On an analyzer's mast this part carries the needle arm up and down, and yields when the needle hits a cap.

Millimetres from the mast's axis; x toward the arm; z from the lead nut's flange underside at rest.

- Rods: Ø8 ground steel, y ±18, unlubricated. End blocks 136 apart; stroke 110.
- Lead nut: flange Ø22 × 3.5, body Ø10.2 × 11.5; on the flange lies a 1 mm flag plate, which takes the shoulder screws' heads. It must run 3.5 further down than the part.
- Two shoulder screws, 3 × 12, M2 thread, at x ±8, seats at z −7.5; springs Ø4 round them.
- Arm: seat z −8, from x 15, root 20 wide, M3 at (21, ±5.5).
- Two sensors on the face x −15: M3 at y ±15, z −12.5 and 3.5.
- Cable clip: M3 along x, seat x 9, y 32, z 3.5.
- Moving mass 0.08 kg, centre up to 40 out; a cap pushes up with 2 N at x 100.
- 400 a year.

Dry sliding on ground steel suggests acetal, which needs no bushes. At 400 a year it is milled from plate.

The end blocks leave 136 − 110 = 26 mm of height, and all of it is used as guide length. The overhung weight, 0.8 N at 40 mm, then presses each end of the bore with 1.2 N. At a friction of 0.2 that drags about 0.5 N. A cap's 2 N at 100 mm presses with 8 N, but only at standstill.

Only one rod guides, in a reamed 8.05 mm bore. The other runs in a slot 0.5 mm longer across the mast, so it stops rotation without binding if the rod spacing varies.

The top is cut down to z −3.5, the nut's full overrun. A 10.8 mm bore clears the nut's body, and a 6.4 mm wide slot sinks the springs to their seats. The arm lies on a step at z −8.

A horn reaches out to y 36 for the clip.

The part in build123d (millimetres):

```python
"""Carriage. x and y are the brief's; z is counted from the bench, and the brief's z 0 lies at NUT_Z."""

import math
from build123d import *

THIN = 1.0
PITCH = {2: 0.4, 2.5: 0.45, 3: 0.5, 4: 0.7}
SENSOR_HOLES = 16
ROD_D = 8
ROD_Y = 18
CARRIAGE_Z, CARRIAGE_X, CARRIAGE_W, NUT_Z = (313, 339), (-15, 27), 50, 330.5
HORN_X, HORN_Y, HORN_CLIP = 9, 36, (32, 334)  # the horn holds the arm's loop of leads clear of rods and lead screw
NUT_FLANGE = (22, 3.5)
NUT_PCD = 16
NUT_BORE = 10.8
GIVE = 3.5
SHOULDER = (3, 12)
SHOULDER_THREAD = (2, 3.8)
SPRING_SLOT = 6.4
SPRING_Z = NUT_Z + NUT_FLANGE[1] + THIN - SHOULDER[1]
ARM_Z = 322.5
ARM_ROOT = (15, 20)
ARM_SCREWS = [(21, -5.5), (21, 5.5)]
LIFT_SENSOR_Y = 15
SENSOR_TAP = 7.8
SUB = Mode.SUBTRACT
FRONT = (0, -1, 0)
BACK = (0, 1, 0)
LEFT = (-1, 0, 0)
ON_BASE = (Align.CENTER, Align.CENTER, Align.MIN)


def tan(angle):
    return math.tan(math.radians(angle))


def level(z):
    return Plane.XY.offset(z)


def spots(frame, points, z=0, flip=False):
    """Places in a frame; flipped ones point the other way."""
    frame = frame.location if isinstance(frame, Plane) else frame
    return [frame * Pos(x, y, z) * Rot(180 * flip, 0, 0) for x, y in points]


def span(x0, x1, y0, y1, r=0, mode=Mode.ADD):
    """A rectangle between bounds."""
    with Locations(((x0 + x1) / 2, (y0 + y1) / 2)):
        RectangleRounded(x1 - x0, y1 - y0, r, mode=mode) if r else Rectangle(x1 - x0, y1 - y0, mode=mode)


def pad(plane, x0, x1, y0, y1, height, r=0, taper=0, mode=Mode.ADD):
    """A rectangular pad or pocket."""
    with BuildSketch(plane) as outline:
        span(x0, x1, y0, y1, r)
    extrude(outline.sketch, amount=height, taper=taper, mode=mode)


def peg(places, d, height, taper=0, mode=Mode.ADD):
    """Round bosses that rise from their places."""
    with Locations(*places):
        Cone(d / 2, d / 2 - height * tan(taper), height, align=ON_BASE, mode=mode) if taper else Cylinder(d / 2, height, align=ON_BASE, mode=mode)


def holes(places, d, depth, taper=0):
    """Holes that sink from their places."""
    peg([place * Rot(180, 0, 0) for place in places], d, depth, taper, SUB)


def tapped(places, d, depth):
    """Blind threads, with the core drilled three pitches on."""
    holes(places, d, depth)
    holes(places, d - PITCH[d], depth + 3 * PITCH[d])


SENSOR_EARS = [(0, k * SENSOR_HOLES / 2) for k in (-1, 1)]
BEAM_Z = sum(CARRIAGE_Z) / 2
LIFT_SENSORS = [Plane((CARRIAGE_X[0], way[1] * LIFT_SENSOR_Y, BEAM_Z), x_dir=way, z_dir=LEFT).location for way in (BACK, FRONT)]  # home, crash
LIFT_SENSOR_TAPS = [place for sensor in LIFT_SENSORS for place in spots(sensor, SENSOR_EARS)]
ARM_CLIP = Plane((HORN_X, *HORN_CLIP), x_dir=BACK, z_dir=LEFT).location
RODS = [(0, -ROD_Y), (0, ROD_Y)]
NUT_SCREWS = [(k * NUT_PCD / 2, 0) for k in (-1, 1)]

(x0, x1), (z0, z1), half = CARRIAGE_X, CARRIAGE_Z, CARRIAGE_W / 2
with BuildPart() as carriage:
    with BuildSketch(level(z0)) as plan:
        span(x0, -x0, -half, half, 4)
        span(0, x1, -ARM_ROOT[1] / 2, ARM_ROOT[1] / 2, 2)
        span(HORN_X, -x0, 0, HORN_Y, 1)
        fillet([plan.vertices().sort_by_distance((*corner, 0))[0] for corner in ((-x0, -ARM_ROOT[1] / 2), (-x0, ARM_ROOT[1] / 2), (HORN_X, half))], 3.2)
    extrude(amount=z1 - z0)
    pad(level(NUT_Z - GIVE), x0, x1, -12, 12, z1 - NUT_Z + GIVE, mode=SUB)
    pad(level(ARM_Z), ARM_ROOT[0], x1, -half, half, z1 - ARM_Z, mode=SUB)
    # One rod guides; the other, in a slot, only keeps the carriage from turning
    holes(spots(level(z1), RODS[1:]), ROD_D + 0.05, z1 - z0)
    with BuildSketch(level(z0)):
        with Locations(RODS[0]):
            SlotCenterToCenter(0.5, ROD_D + 0.05, rotation=90)
    extrude(amount=z1 - z0, mode=SUB)
    with BuildSketch(level(SPRING_Z)):
        SlotCenterToCenter(NUT_PCD, SPRING_SLOT)
    extrude(amount=z1 - SPRING_Z, mode=SUB)
    holes([Pos(0, 0, NUT_Z)], NUT_BORE, NUT_Z - z0)
    holes(spots(level(SPRING_Z), NUT_SCREWS), SHOULDER_THREAD[0], SPRING_Z - z0)
    holes(spots(level(ARM_Z), ARM_SCREWS), 3, ARM_Z - z0)
    tapped(LIFT_SENSOR_TAPS, 3, SENSOR_TAP)
    holes([ARM_CLIP], 3, -x0 - HORN_X)

result = carriage.part
```
